When a pipette is wiped with 70% ethanol, its charging opening, 9.2 mm from front to rear and 11.4 mm high through a 1.2 mm wall, has to be closed. Measured from the opening's centre, a rebate round it reaches 5.7 mm to front and rear, 10 mm up and 6.8 mm down; the handle's flank stands 2.1 mm above the rebate's floor at the rear, under 1 mm at the front, and curves away further forward. The closure, 3,000 a year, must come out with a fingertip and stay on the handle, yet move 10 mm clear for a cable, and for this a passage 1.8 mm square leads through the wall 8 mm above and 3 mm behind the centre.

Silicone suits all three tasks here: it seals by being squeezed, bends aside on its own tether and bears ethanol. The plug is 9.5 x 11.7 mm, so the opening squeezes it by 0.15 mm a side. It goes right through the 1.2 mm wall, and its inner edge is chamfered 0.3 mm to find the way in.

A cover fills the rebate with 0.2 mm of room and follows the flank. From it a tab, 5.5 mm high and 1.6 thick, runs forward and ends 5 mm beyond the cover. The flank curves away beneath, so about 5 mm is open under the tab's end for a fingertip.

The tether is 1.5 mm thick and slides in the 1.8 mm passage. Its anchor, 3.2 mm across, sits 10 mm inside the wall and is too large for the passage, so the plug comes out by 10 mm and no more. The piece is compression moulded, with the parting along the tether.

The part in CadQuery (millimetres):

```python
"""Port plug. A flush cover on a plug, with a tab for a fingertip, and a tether whose anchor stays inside the handle.

The origin is on the handle's axis, in the plane where its shells part, level with the ends of the pipette's tip cones.
The front is -y and up is +z; the opening's centre is at y = -3.9, z = 246, and the rebate's floor at x = -21.9.
"""

from math import cos, pi, radians, sin, tan
import cadquery as cq

SIDES = (-1, 1)
DRAFT = 1
RIB_DRAFT = 0.6
PLAY = 0.2
HANDLE = [(112, 17.1, 17.1, 2), (145, 18.6, 17.5, 2.3), (178, 20.8, 17.5, 2.7), (211, 23, 17.5, 3), (244, 24, 17.5, 3.2), (277, 22.8, 17.5, 3.2)]
PORT_Y, PORT_Z, PORT_H, PORT_D = -3.9, 246, 11.4, 9.2  # centred on the socket; takes a micro USB overmould of 10.6 x 8.5
PORT_SEAT_X, PORT_WALL, COVER_Y, COVER_Z = -21.9, 1.2, (-9.6, 1.8), (239.2, 256)
TETHER_Y, TETHER_Z, TETHER_D, TETHER_L, ANCHOR_D = -0.9, 254, 1.5, 10, 3.2
NUB_X, NUB_Y, NUB_H, NUB_T = -25.2, -14.5, 5.5, 1.6


def lean(length, angle=DRAFT):
    return abs(length) * tan(radians(angle))


def half_section(z, half, depth, n):
    """The front half of a superellipse, leaning in from the parting plane."""
    points = []
    for k in range(13):
        c, s = cos(k * pi / 12), abs(sin(k * pi / 12))
        r = (abs(c) ** n + s ** n) ** (-1 / n)
        points.append(cq.Vector(r * c * (half - lean(depth * r * s)), -depth * r * s, z))
    ways = [cq.Vector(-lean(1), s, 0) * (depth * pi / 12) for s in SIDES]
    curve = cq.Edge.makeSpline(points, tangents=ways, parameters=list(range(13)), scale=False)
    return cq.Wire.assembleEdges([curve, cq.Edge.makeLine(points[-1], points[0])])


(front, rear), (low, high), inside = COVER_Y, COVER_Z, PORT_SEAT_X + PORT_WALL

handle_front = cq.Workplane(obj=cq.Solid.makeLoft([half_section(*section) for section in HANDLE]))
handle_rear = handle_front.mirror("XZ")

blank = (
    cq.Workplane("XZ", origin=(PORT_SEAT_X - 3, rear - PLAY, (low + high) / 2))
    .rect(6, high - low - 2 * PLAY)
    .extrude(rear - front - 2 * PLAY, taper=RIB_DRAFT)
)
cover = blank.intersect(handle_front).union(blank.intersect(handle_rear))

plug = (
    cq.Workplane("YZ", origin=(inside + PLAY, PORT_Y, PORT_Z))
    .rect(PORT_D + 0.3, PORT_H + 0.3)
    .extrude(-PORT_WALL - 2 * PLAY)
    .edges("|X")
    .fillet(0.4)
    .faces(">X")
    .edges()
    .chamfer(0.3)
)

nub = (
    cq.Workplane("XZ", origin=(NUB_X + NUB_T / 2, TETHER_Y, PORT_Z))
    .rect(NUB_T, NUB_H)
    .extrude(TETHER_Y - NUB_Y)
    .edges("|Y")
    .fillet(0.7)
)

tether_start = -(TETHER_L + PORT_WALL + PLAY)
tether = (
    cq.Workplane("XY", origin=(inside + TETHER_L, TETHER_Y, TETHER_Z))
    .polyline([
        (tether_start, 0),
        (tether_start, TETHER_D / 2),
        (0, TETHER_D / 2),
        (0, ANCHOR_D / 2),
        (2, TETHER_D / 2),
        (2, 0),
    ])
    .close()
    .revolve(360, (0, 0, 0), (1, 0, 0))
)

result = cover.union(plug).union(nub).union(tether)
```
